Other people must see when our delivery robot is about to turn. At its left front corner, an amber LED strip needs a dark cover that it can shine through. The strip covers 54 mm lengthways, is 14 mm high and 4 mm thick, and is bonded to the cover's back with its middle 22 mm above the corner panel. Take the top edge of that panel, at its rear end, as the datum. The panel is 3 mm thick. The roof's rim is 49 mm higher at the rear end, and a sponge seal beside the front panel begins 70.5 mm forward. The outside has to continue the cabin's skin, which curves in plan and leans inward. Nothing but the panel can hold it. It faces rain, sun and washing. The yearly need is 40.

The lens curves in two directions and exists in only 40 copies a year, so I print it in smoked resin and need no forming mould. It looks dark until the amber strip behind it lights. Bare printed resin yellows and turns brittle in the sun, so its outside and edges get a UV-blocking clear lacquer before it is fitted. The tongue is masked meanwhile: the panel shades it, and the adhesive has to grip the resin and not the lacquer.

Its outside follows the cabin's skin, and it is 5 mm thick. It fills the 70.5 mm between the panel's rear end and the sponge seal, with 0.5 mm seams toward the panel and the roof's rim.

The panel has to hold it, so a tongue 25 mm long reaches about 18 mm down behind the panel's top edge. It starts just over 3 mm inside the skin, which leaves a thin bond line behind the 3 mm panel, and the adhesive works on a wide face instead of an edge. The back stays smooth where the LED strip is bonded.

The part in build123d (millimetres):

```python
"""Left front lens, in the robot's frame: x to its right, y forward, z up from the ground.

The datum, the top edge of the corner panel (here called the pillar) at its rear end, lies at y = 293, z = 973.
The right lens is built first, then mirrored.
Finish: UV-blocking clear lacquer on the outside and edges; the lap behind the pillar stays bare for the adhesive.
"""

import math
from functools import cache
from build123d import *

WALL, SEAM, BOND = 3, 1, 0.15  # formed covers, the gap between two, and the bond line on a curved face
MID, HALF, LONG, TAPER = -25, 303, 490, 1.4
Z_BELLY = 308
Z_WAIST = 430
Z_EAVE = 968
Z_CROWN = 1098
LEAN = (Z_EAVE - Z_WAIST) * math.tan(math.radians(TAPER))
REAR_PLAN = [(1, 0), (1, 0.25), (1, 0.52), (0.997, 0.76), (0.95, 0.92), (0.72, 0.982), (0.28, 1)]  # shares of HALF and LONG
FRONT_PLAN = [(1, 0), (1, 0.25), (1, 0.52), (0.997, 0.73), (0.9, 0.87), (0.58, 0.97), (0.2, 1)]
BELLY = [(112, Z_BELLY), (42, 312), (0, 362), (0, Z_WAIST)]  # inset, height
SIDE = [(0, Z_WAIST), (LEAN, Z_EAVE)]
DOME = [(LEAN, Z_EAVE), (LEAN + 2, 1062), (45, 1092), (240, Z_CROWN)]
BAND_HIGH = 1022
BAND_DIP = 52
REAR_SWEEP, FRONT_SWEEP = (120, 215, 238, 277), (1, 160, 235, 277)  # where the band's edge rises, across the robot
OPENING_FRONT = 293
FACE_Y = 366
PILLAR_TOP, LENS_T = Z_EAVE + 5, 5  # the front pillars end under their lenses; the printed lenses' thickness
FACE_GAP = 2.5


def box(x0, x1, y0, y1, z0, z1):
    return Solid.make_box(x1 - x0, y1 - y0, z1 - z0, Plane((x0, y0, z0)))


def plan(inset, z, depth=0):
    """The cabin's outline at one height, depth inside its skin."""
    ends = []
    for way, shape in ((-1, REAR_PLAN), (1, FRONT_PLAN)):
        half = [Vector(u * (HALF - inset), MID + way * v * (LONG - inset), z) for u, v in shape]
        poles = half + [Vector(-p.X, p.Y, z) for p in half[::-1]]
        out = [(b - a).normalized().cross(Vector(0, 0, way)) for a, b in zip(poles, poles[1:])]
        poles = [p - (a + b) * (depth / (1 + a.dot(b))) for p, a, b in zip(poles, out[:1] + out, out + out[-1:])]
        ends.append(Edge.make_bspline(poles, [0] * 3 + list(range(len(poles) - 2)) + [len(poles) - 3] * 3, 3))
    return ends


def rows(profile, depth, count):
    curve = Edge.make_bezier(*profile)
    spots = [(curve @ (k / (count - 1)), curve % (k / (count - 1))) for k in range(count)]
    return [(p.X, p.Y - depth * t.X, depth * t.Y) for p, t in spots]


@cache
def cabin(depth=0):
    """The whole cabin as one body, depth inside its skin: belly, sides and dome."""
    belly, side, dome = rows(BELLY, depth, 10), rows(SIDE, depth, 2), rows(DOME, depth, 20)
    belly[-1] = side[0] = (0, Z_WAIST, depth)
    dome[0] = side[1] = (LEAN, Z_EAVE, depth)
    zones = [Solid.make_loft([Wire(plan(*row)) for row in zone]) for zone in (belly, side, dome)]
    inner = lambda f: f.geom_type == GeomType.PLANE and Z_BELLY + 50 < f.center().Z < Z_CROWN - 50
    return Solid(Shell([f for zone in zones for f in zone.faces() if not inner(f)])).fix()


def skin(region, outer=0, inner=WALL):
    """The layer of the cabin between two depths, inside a region."""
    with BuildPart() as p:
        add(region)
        add(cabin(outer), mode=Mode.INTERSECT)
        add(cabin(inner), mode=Mode.SUBTRACT)
    return p.part


@cache
def above(level, dip=BAND_DIP):
    """All that lies above an edge of the light band: level along the sides, sweeping down at both ends."""
    with BuildPart() as p:
        for way, (a, b, c, d) in ((1, REAR_SWEEP), (-1, FRONT_SWEEP)):
            with BuildSketch(Plane.XZ.offset(-MID)):
                with BuildLine():
                    Line((-a, level - dip), (a, level - dip))
                    for s in (-1, 1):
                        Bezier((s * a, level - dip), (s * b, level - dip), (s * c, level), (s * d, level))
                    Polyline((d, level), (400, level), (400, 1300), (-400, 1300), (-400, level), (-d, level))
                make_face()
            extrude(amount=way * 600)
    return p.part


@cache
def make_right_front_lens():
    with BuildPart() as p:
        add(skin(box(200, 400, OPENING_FRONT, FACE_Y - FACE_GAP, PILLAR_TOP + SEAM / 2, 1100), 0, LENS_T))
        add(above(BAND_HIGH - SEAM / 2), mode=Mode.SUBTRACT)
        add(skin(box(200, 400, OPENING_FRONT + 4, 322, 955, 985), WALL + BOND, 7))  # lap behind the pillar
    return p.part


piece = make_right_front_lens()

with BuildPart() as p:
    add(piece)
    mirror(about=Plane.YZ, mode=Mode.REPLACE)

result = p.part
```
